Beside each front wheel of a robot chassis the steel shell needs a closing strip under its wing. All points are x, y, z in mm for the right side, from the floor midway between the axles. The wing's underside falls outward at 15 degrees from y = 208, z = 422.5, and its edge runs from (-637, 240, 414) to (-268, 282, 403). Ahead of the wing, a sloping corner panel of the same skin carries that edge on down to (-671, 231, 405), and the strip closes against it too. In front, the strip joins a nose panel's edge from (-671, 231, 405) to (-695, 191, 331); behind, it ends at a wheel-arch panel near x = -290. The tyre, 390 x 104, is centred at (-425, 350, 195). It steers up to 25 degrees about y = 275 and rises 28. 300 a year, both sides together.

A steered tyre swings its rear half inward and, at full bump, rises above z = 400, so the strip has to stay inboard of it rather than above it. I let the front end follow the nose panel's edge, but bring the rear end in under the wing, 10 mm inside the wing's edge at the knee. Three points then fix one flat plane, and the strip needs no bend.

Over the wheel the lower edge stays high, at z = 393 falling to 391, so only 15 to 20 mm of strip is left there. Ahead of the tyre it drops to z = 331 and closes the nose.

It is laser-cut from 1.5 mm DC01 and welded to the wing and the nose. Because it is flat, the same blank turned over serves the left side. The clearance at full lock and bump is to be tried on the first chassis.

The part in FreeCAD (millimetres):

```python
"""Front skirt."""

import math
import FreeCAD as App
import Part
from FreeCAD import Vector

TUBE = 25
TOP_Z = 410
DECK_Z = TOP_Z + TUBE / 2
SKIN = 1.5
DECK_Y = 208
DECK_FRONT = -662
DECK_NOSE_Y, DECK_SHOULDER_X = 148, -627  # the cut-off front corners
WING_FALL = 15
BROW_FALL = 19
BROW = 50
BAND_Z = 331  # lower edge of the nose and tail
ARCH_FRONT = (-268, 282)
FACET_REACH = 24
FACET_FOOT = [(248, 298), (238, 298)]
RETURN_FOOT = (-200, 192, 296)
POD_TOP = (-174, 216, 383)
WING_CORNER = (683, 240)
FRONT_CHEEK = (-595, 204)
FRONT_SKIRT = [(-514, 393), (-290, 391)]  # lower edge over the wheel, as (x, z)
SKIRT_SETBACK = 10  # at the knee the front skirt stands under the wing, clear of the steered tyre at full bump
FRONT_ARCH_FOOT = (-150, 295, 287)
X, Y, Z = Vector(1, 0, 0), Vector(0, 1, 0), Vector(0, 0, 1)


def sin(degrees):
    return math.sin(math.radians(degrees))


def cos(degrees):
    return math.cos(math.radians(degrees))


# A plane is a pair: its origin and its unit normal.


def on(plane, x=None, y=None, z=None):
    """The point of a plane that has the two coordinates given."""
    origin, normal = plane
    free, known = [x, y, z].index(None), Vector(*(v or 0 for v in (x, y, z)))
    return known + (X, Y, Z)[free] * ((origin - known).dot(normal) / normal[free])


def through(a, b, c):
    """The plane through three points, facing outward."""
    normal = (b - a).cross(c - a)
    return a, (normal * math.copysign(1, normal.y)).normalize()


def meet(a, b, c):
    """The point in which three planes meet."""
    sums = [q[1].cross(r[1]) * p[0].dot(p[1]) for p, q, r in ((a, b, c), (b, c, a), (c, a, b))]
    return (sums[0] + sums[1] + sums[2]) * (1 / a[1].dot(b[1].cross(c[1])))


WING = (Vector(0, DECK_Y, DECK_Z), Vector(0, sin(WING_FALL), cos(WING_FALL)))
NOSE_ROOT = Vector(DECK_FRONT, DECK_NOSE_Y, DECK_Z)
SHOULDER = Vector(DECK_SHOULDER_X, DECK_Y, DECK_Z)
CORNER_OUT = Z.cross(SHOULDER - NOSE_ROOT).normalize()
BROW_CORNER = (NOSE_ROOT, Z * cos(BROW_FALL) + CORNER_OUT * sin(BROW_FALL))
NOSE_CORNER = (NOSE_ROOT + CORNER_OUT * BROW, CORNER_OUT)
BAND_FOOT = (Z * BAND_Z, Z)
WING_NOSE = meet(WING, BROW_CORNER, (Y * WING_CORNER[1], Y))
KNEE_FRONT = on(WING, *ARCH_FRONT)
POD_TOPS = [on(WING, x, POD_TOP[2]) for x in POD_TOP[:2]]
FRONT_SIDE = through(WING_NOSE, KNEE_FRONT, Vector(*FRONT_CHEEK, BAND_Z))
FRONT_ARCH_PLANE = through(KNEE_FRONT, POD_TOPS[0], Vector(*FRONT_ARCH_FOOT))
CHEEK_TOP, CHEEK_FOOT = meet(BROW_CORNER, NOSE_CORNER, FRONT_SIDE), meet(BAND_FOOT, NOSE_CORNER, FRONT_SIDE)
FRONT_SKIRT_PLANE = through(CHEEK_TOP, CHEEK_FOOT, on(WING, ARCH_FRONT[0], ARCH_FRONT[1] - SKIRT_SETBACK))
FACET_TOPS = [KNEE_FRONT + (p - KNEE_FRONT).normalize() * FACET_REACH for p in (POD_TOPS[0], WING_NOSE)]
FACET = through(*FACET_TOPS, on(FRONT_ARCH_PLANE, None, *FACET_FOOT[0]))
FACET_FEET = [on(FACET, None, *p) for p in FACET_FOOT]
RETURN = through(FACET_TOPS[1], FACET_FEET[1], Vector(*RETURN_FOOT))


def skirt(plane, corners):
    """A flat strip of the shell's side, in its own plane."""
    origin, normal = plane
    x_dir = Vector(0, -normal.z, normal.y).normalize()  # up the strip
    y_dir = normal.cross(x_dir)  # along the strip
    points = [Vector((p - origin).dot(x_dir), (p - origin).dot(y_dir), -SKIN / 2) for p in corners]
    return Part.Face(Part.makePolygon(points + points[:1])).extrude(Vector(0, 0, SKIN))


foot = [on(FRONT_SKIRT_PLANE, x, None, z) for x, z in [(FRONT_CHEEK[0], BAND_Z), *FRONT_SKIRT[:-1]]]
return_inside = (RETURN[0] - RETURN[1] * SKIN, RETURN[1])
end = [meet(FRONT_SKIRT_PLANE, return_inside, plane) for plane in ((Z * FRONT_SKIRT[-1][1], Z), WING)]

result = skirt(FRONT_SKIRT_PLANE, [CHEEK_FOOT, *foot, *end, meet(FRONT_SKIRT_PLANE, WING, BROW_CORNER), CHEEK_TOP])
Part.show(result)
```
